- Covers the drive chains along one side of a roller conveyor, so that fingers stay out and cartons slide over.
- Datum: roller axis height, z = 0, and the rail's inner face, y = 0; x from the rail's middle.
- Fifteen rollers, 101.6 apart, centred on the rail. They are Ø40 from y = 61 on and thinner before, where the sprockets are.
- Chains reach z = 15.3. Cartons run at z = 20.
- Rail: top at z = 47, 1536 long, with four M3 threads at z = 39, x = ±237.5 and ±712.5.
- A tray that closes the chains from below is screwed on at y = 61.5, z = -17, with four M3 screws midway between rollers, at x = -660.2, -253.8, 152.6 and 559.
- A carton sensor is held there too, between the last two rollers, by two M3 screws 24 apart at z = 0, their middle at x = 660.6.
- A 1.5 mm plate, a part of its own, is welded across each end of the guard and shuts it there.
- 50 a year.

Between chain and carton there are 4.7 mm. A 1.5 mm sheet with its underside at z = 17 leaves 1.7 mm to the chains and 1.5 mm to the carton.

The section has two bends. A 30 mm flange stands against the rail, a 60 mm top covers the sprockets, and an apron hangs down 44 mm in front of them. The apron is cut away around each roller, 46 mm wide for Ø40, which leaves tabs about 56 mm wide. These close the gaps between the rollers and carry the M3 threads for tray and sensor.

Over 1520 mm the rail's threads will not match the sheet exactly. One screw hole is therefore round and locates the guard; the other three are slots with 2 mm of travel.

DC01 is laser-cut, bent and tapped, and powder coated once the end plates are welded on.

The model, in CadQuery:

```python
"""Belt guard. Here x is the brief's y, y is the brief's x reversed, and z counts from the floor, with the roller axes at 593."""

import cadquery as cq

CONVEYOR_X0 = -2062
CONVEYOR_L = 1540
CONVEYOR_TOP = 640
CHAIN_PITCH = 6.35
ROLLER_SPAN = 16
ROLLERS = 15
ROLLER_PITCH = ROLLER_SPAN * CHAIN_PITCH
ROLLER_X0 = -2003
ROLLER_Z = 593
ROLLER_R = 20
SENSOR_X = ROLLER_X0 + (ROLLERS - 1.5) * ROLLER_PITCH
GUARD_L, GUARD_W, GUARD_T, GUARD_Z, GUARD_GAP = 1520, 60, 1.5, 610, 3  # over the chains and below the rollers' tops
GUARD_SLOT = 2  # between the centres of a slot's ends
TRAY_BOLT_Z = 576
TRAY_BOLT_GAPS = (0, 4, 8, 12)
CLEARANCE = {2.5: 2.9, 3: 3.4, 4: 4.5, 5: 5.5, 6: 6.6, 8: 9, 10: 11, 12: 13.5}

ROLLERS_X = [ROLLER_X0 + k * ROLLER_PITCH for k in range(ROLLERS)]
GUARD_X = CONVEYOR_X0 + CONVEYOR_L / 2  # the guard's middle along the conveyor
GUARD_BOTTOM = ROLLER_Z - ROLLER_R - 7

guard_bolts = [(k * GUARD_L / 6.4, CONVEYOR_TOP - 8) for k in (-3, -1, 1, 3)]
tray_bolts = [(GUARD_X - ROLLERS_X[k] - ROLLER_PITCH / 2, TRAY_BOLT_Z) for k in TRAY_BOLT_GAPS]
sensor_bolts = [(GUARD_X - SENSOR_X + y, ROLLER_Z) for y in (-12, 12)]

# The bent sheet, with an inner bend radius of GUARD_T
guard = (
    cq.Workplane("XZ")
    .moveTo(0, CONVEYOR_TOP)
    .lineTo(0, GUARD_Z + 2 * GUARD_T)
    .tangentArcPoint((2 * GUARD_T, GUARD_Z), relative=False)
    .lineTo(GUARD_W - GUARD_T, GUARD_Z)
    .tangentArcPoint((GUARD_W, GUARD_Z - GUARD_T), relative=False)
    .lineTo(GUARD_W, GUARD_BOTTOM)
    .lineTo(GUARD_W + GUARD_T, GUARD_BOTTOM)
    .lineTo(GUARD_W + GUARD_T, GUARD_Z - GUARD_T)
    .tangentArcPoint((GUARD_W - GUARD_T, GUARD_Z + GUARD_T), relative=False)
    .lineTo(2 * GUARD_T, GUARD_Z + GUARD_T)
    .tangentArcPoint((GUARD_T, GUARD_Z + 2 * GUARD_T), relative=False)
    .lineTo(GUARD_T, CONVEYOR_TOP)
    .close()
    .extrude(GUARD_L / 2, both=True)
)

# Notches around the rollers
guard = guard.cut(
    cq.Workplane("XY", origin=(GUARD_W, 0, ROLLER_Z))
    .pushPoints([(0, GUARD_X - x) for x in ROLLERS_X])
    .box(4 * GUARD_T, 2 * (ROLLER_R + GUARD_GAP), 4 * ROLLER_R)
)

# A long row of M3 holes: the second is round and locates it, the others are slots along the row.
guard = guard.cut(
    cq.Workplane("YZ")
    .pushPoints(guard_bolts[1:2])
    .circle(CLEARANCE[3] / 2)
    .extrude(GUARD_T)
)
guard = guard.cut(
    cq.Workplane("YZ")
    .pushPoints(guard_bolts[:1] + guard_bolts[2:])
    .slot2D(GUARD_SLOT + CLEARANCE[3], CLEARANCE[3])
    .extrude(GUARD_T)
)

# Tapped M3 holes for the sensor and the tray
guard = guard.cut(
    cq.Workplane("YZ")
    .workplane(offset=GUARD_W)
    .pushPoints(sensor_bolts + tray_bolts)
    .circle(3 / 2)
    .extrude(GUARD_T)
)

result = guard
```
